Design the pinion that a 400 W servomotor carries to drive a robot's forearm roll through a 50 to 1 reducer. All lengths count from the motor's flange face. The shaft is 14 mm across and ends at 30 mm; it has a 5 mm key from 7 to 28 mm, and an 18 mm shoulder at 4 mm. The mating wheel has 74 teeth of module 1 with a 20° pressure angle, lies at 60 mm centres, and its teeth stand from 15.5 to 27.5 mm. Motor and pinion are pushed together through a 50 mm bore in the housing. Torque peaks at 3.6 N m and reverses often; speed reaches 5,500 rpm, in grease. Make 300 a year.

Centres of 60 mm and a 74-tooth wheel leave 2 × 60 − 74 = 46 teeth. Their tips stand 48 mm across, so the pinion still passes the 50 mm bore on its motor.

The teeth are 12 mm wide and lie from 15 to 27 mm, which gives 11.5 mm of contact. The peak force is 3.6 / 0.023 = 157 N, only some 34 MPa at the tooth root. Wear over many reversals decides the material: 16MnCr5, turned and hobbed, with case-hardened teeth and the bore ground afterwards so that it runs true. Each tooth is thinned by 0.06 mm for backlash.

A 30 mm hub runs back to the shaft's shoulder, which sets the pinion's place; the whole is 23 mm long. The key takes the torque. An M4 thread through the hub, above the keyway, takes a set screw that presses on the key and stops the pinion creeping off.

The model, in CadQuery:

```python
"""J4 (forearm roll) pinion. z = 0 is its toothed end, 27 mm from the motor's flange face; z runs back toward the motor."""

import math
import cadquery as cq

LEAD_IN = 0.5


def polar(r, angle):
    return r * math.cos(math.radians(angle)), r * math.sin(math.radians(angle))


BACKLASH = 0.06  # off each tooth, ahead of a reducer


def flank(module, teeth, steps, backlash):
    """(radius, half the tooth's angle) up a 20 degree involute flank."""
    pitch, involute = module * teeth / 2, lambda a: math.tan(a) - a
    base, root, tip = pitch * math.cos(math.radians(20)), pitch - 1.25 * module, pitch + module
    half = (math.pi * module / 2 - backlash) / (2 * pitch) + involute(math.radians(20))
    radii = [max(base, root) + (tip - max(base, root)) * (k / steps) ** 1.5 for k in range(steps + 1)]
    return [(r, math.degrees(half - involute(math.acos(min(base / r, 1))))) for r in [root] * (root < base) + radii]


def tooth_gaps(module, teeth, z0, z1, backlash=BACKLASH):
    """What the hob takes out of a blank; one tooth stands on +x."""
    side, step = flank(module, teeth, 2, backlash), 360 / teeth
    root, root_angle = side[0]
    tip = side[-1][0]
    gaps = cq.Workplane("XY", origin=(0, 0, z0)).circle(tip + 1).moveTo(*polar(root, -root_angle))
    for k in range(teeth):
        rising = [polar(r, k * step - a) for r, a in side]
        falling = [polar(r, k * step + a) for r, a in side]
        gaps = (
            gaps.threePointArc(rising[1], rising[2])
            .lineTo(*polar(tip + 0.3, k * step))
            .lineTo(*falling[2])
            .threePointArc(falling[1], falling[0])
        )
        if k < teeth - 1:
            gaps = gaps.lineTo(*polar(root, (k + 1) * step - root_angle))
    return gaps.close().extrude(z1 - z0)


def keyway(shaft, key, z0, z1):
    """DIN 6885 keyway in a hub."""
    return cq.Workplane("XY", origin=(0, 0, z0)).box(
        shaft / 2 + key / 2 - 0.2, key, z1 - z0, centered=(False, True, False)
    )


MOTOR_SHAFT = 14
MOTOR_KEY = 5
J4_MODULE = 1
J4_PINION_TEETH = 46
J4_GEAR_W = 12
J4_PINION_L = 23
HUB_R = 15
BORE_R = MOTOR_SHAFT / 2
TIP_R = J4_MODULE * (J4_PINION_TEETH + 2) / 2

# The (r, z) corners of the turned blank
J4_PINION = [
    (BORE_R, LEAD_IN),
    (BORE_R + LEAD_IN, 0),
    (TIP_R, 0),
    (TIP_R, J4_GEAR_W),
    (HUB_R, J4_GEAR_W),
    (HUB_R, J4_PINION_L - LEAD_IN),
    (HUB_R - LEAD_IN, J4_PINION_L),
    (BORE_R + LEAD_IN, J4_PINION_L),
    (BORE_R, J4_PINION_L - LEAD_IN),
]

# M4 set screw, through the hub wall into the keyway
set_screw = cq.Workplane("YZ", origin=(HUB_R, 0, 17)).circle(4 / 2).extrude(-8)

result = (
    cq.Workplane("XZ")
    .polyline(J4_PINION)
    .close()
    .revolve(360, (0, 0), (0, 1))
    .cut(keyway(MOTOR_SHAFT, MOTOR_KEY, 0, J4_PINION_L))
    .cut(set_screw)
    .cut(tooth_gaps(J4_MODULE, J4_PINION_TEETH, 0, J4_GEAR_W))
)
```
